- One of three supports for a floating suction nozzle under a brush deck. It guides the nozzle up and down and takes the drag of its rubber lips.
- Datum: the deck's flat roof z = 0, the nozzle's centre line y = 0; drag acts towards +y.
- Deck: roof ends at y = −7. Under it a lug 26 mm long in x and 11 in y, centred at y = −18, can take threads 9.5 mm deep.
- Guide: a 6 mm sleeve on the nozzle at y = 0, with a 9 mm head. Its shank is 9 mm long and the nozzle must rise 6.
- Spring: 8.8 mm outside, round the sleeve, pushing up at z = 0 with 4 to 7 N.
- Nozzle's rear face: y = 4.95 at z = −50.
- Drag: up to 18 N at z = −50.
- Wet.
- 6,000 a year.

A single bent strip can be both guide and backstop, so this is 3 mm steel, laser-cut, tumbled, bent once and zinc-plated. The 3 mm follow from the sleeve: a 9 mm shank less 6 mm of rise.

The flat part is 28 mm wide and lies on the roof, held by two M4 screws 14 mm apart in the lug. Behind the roof's edge a 6.4 mm hole guides the sleeve. It is smaller than both the sleeve's head and the spring, so it stops one and seats the other.

The leg is bent by 97°, not 90°. It leans towards the nozzle, so only its tip, 50 mm down and 0.3 mm behind the nozzle, takes the drag. Higher up there is room for the nozzle to move freely.

Bending at the root is 18 N × 47 mm / 42 mm³ = 20 MPa.

CAD program (build123d, mm):

```python
"""Nozzle hanger. The brief's datum, y = 0 and z = 0, lies here at y = NOZZLE_Y and z = ROOF_Z."""

import math
from build123d import *

SHEET = 3
CLEARANCE = {2.9: 3.4, 3: 3.4, 3.9: 4.5, 4: 4.5, 5: 5.5, 6: 6.6, 8: 8.4}
ROOF_Z = 93.5
NOZZLE_Y = 88
HANGER_W = 28
HANGER_Y = (63, 96)
HANGER_LEG = 47
HANGER_BEND = 97
HANGER_SCREWS = (7, 70)
Z = Vector(0, 0, 1)
CUT = Mode.SUBTRACT
PLAN = Plane.XY


def outline(points):
    """A closed wire through corners (u, v) or (u, v, radius)."""
    corners = []
    for k, point in enumerate(points):
        before, here, after = (Vector(*points[i % len(points)][:2]) for i in (k - 1, k, k + 1))
        a, b, radius = (before - here).normalized(), (after - here).normalized(), (*point, 0)[2]
        half = math.radians(a.get_angle(b)) / 2
        leg = radius / math.tan(half)
        corners.append((here + a * leg, here + (a + b).normalized() * (radius / math.sin(half) - radius), here + b * leg) if radius else (here,))
    edges = []
    for corner, following in zip(corners, corners[1:] + corners[:1]):
        edges += [Edge.make_three_point_arc(*corner)] if len(corner) > 1 else []
        edges += [Edge.make_line(corner[-1], following[0])] if (corner[-1] - following[0]).length > 1e-6 else []
    return Wire(edges)


def rod(at, way, diameter, length, draft=0.0):
    """A cylinder from a point along a way; with draft it widens as it goes."""
    plane = Plane(origin=at, z_dir=way)
    if draft:
        return Solid.make_cone(diameter / 2, diameter / 2 + length * math.tan(math.radians(draft)), length, plane)
    return Solid.make_cylinder(diameter / 2, length, plane)


def one(shape):
    """The largest solid of a result."""
    return max(shape.solids(), key=lambda solid: solid.volume)


K_FACTOR = 0.38


def flap(start, end, angle, length, flaps=(), corner=3):
    """A flange on an edge of its parent; a positive angle folds it toward the parent's normal."""
    return Vector(*start), Vector(*end), angle, length, flaps, corner


def unfold(thickness, plane, face, flaps, flat=PLAN):
    """The flat panels (place in the piece, place in the blank, face) and the bends between them."""
    panels, bends, radius = [(plane, flat, face)], [], thickness
    for start, end, angle, length, children, corner in flaps:
        span = (end - start).length
        if face.is_inside((start + end) / 2 + Z.cross((end - start) / span) * 0.2):
            start, end = end, start
        root, flat_root = (Plane(origin=p.from_local_coords(start), x_dir=p.from_local_coords(end) - p.from_local_coords(start), z_dir=p.z_dir) for p in (plane, flat))
        axis = Axis(root.from_local_coords((0, 0, thickness + radius if angle > 0 else -radius)), root.x_dir * math.copysign(1, angle))
        allowance = math.radians(abs(angle)) * (radius + K_FACTOR * thickness)
        section = Face(Wire.make_polygon([root.from_local_coords((u, 0, w)) for u, w in ((0, 0), (span, 0), (span, thickness), (0, thickness))]))
        bends.append((Solid.revolve(section, abs(angle), axis), flat_root, span, allowance, angle))
        turn = Axis((0, 0, 0), axis.direction)
        child = Plane(origin=axis.position + (root.origin - axis.position).rotate(turn, abs(angle)), x_dir=root.x_dir, z_dir=root.z_dir.rotate(turn, abs(angle)))
        tip = 0 if children else corner
        more = unfold(thickness, child, Face(outline([(0, 0), (span, 0), (span, length, tip), (0, length, tip)])), [flap((0, length), (span, length), *c) for c in children],
                      Plane(origin=flat_root.from_local_coords((0, allowance)), x_dir=flat_root.x_dir, z_dir=Z))
        panels, bends = panels + more[0], bends + more[1]
    return panels, bends


def pierced(wire, *windows):
    return (Face(wire).cut(*(Face(w) for w in windows)) if windows else Face(wire)).face()


def bore(at, way, diameter, depth, kind="plain"):
    """A plain, tapped, reamed or sunk hole; a sunk one takes an ISO 10642 head."""
    hole = rod(at, way, diameter, depth)
    if kind == "sunk":
        head = sunk_diameter(diameter)
        hole += Solid.make_cone(head / 2, diameter / 2, (head - diameter) / 2, Plane(origin=at, z_dir=way))
    return hole


def sunk_diameter(clearance):
    return round(2.24 * math.floor(clearance) + 0.1, 1)


def hanger_blank():
    """Its leg stands behind the nozzle and takes the squeegee's drag"""
    half, (front, rear) = HANGER_W / 2, HANGER_Y
    return SHEET, PLAN.offset(ROOF_Z), pierced(outline([(-half, front, 4), (half, front, 4), (half, rear), (-half, rear)])), [flap((-half, rear), (half, rear), -HANGER_BEND, HANGER_LEG)]


def hanger_holes():
    screws = [(Vector(s * HANGER_SCREWS[0], HANGER_SCREWS[1], ROOF_Z + SHEET), -Z, CLEARANCE[4], SHEET) for s in (1, -1)]
    return screws + [(Vector(0, NOZZLE_Y, ROOF_Z + SHEET), -Z, 6.4, SHEET)]


blank = hanger_blank()
holes = hanger_holes()

panels, bends = unfold(*blank)
with BuildPart() as piece:
    add([*(Solid.extrude(plane * face, plane.z_dir * blank[0]) for plane, _, face in panels), *(bend[0] for bend in bends)])
    if holes:
        add([bore(*hole) for hole in holes], mode=CUT)

result = one(piece.part)
```
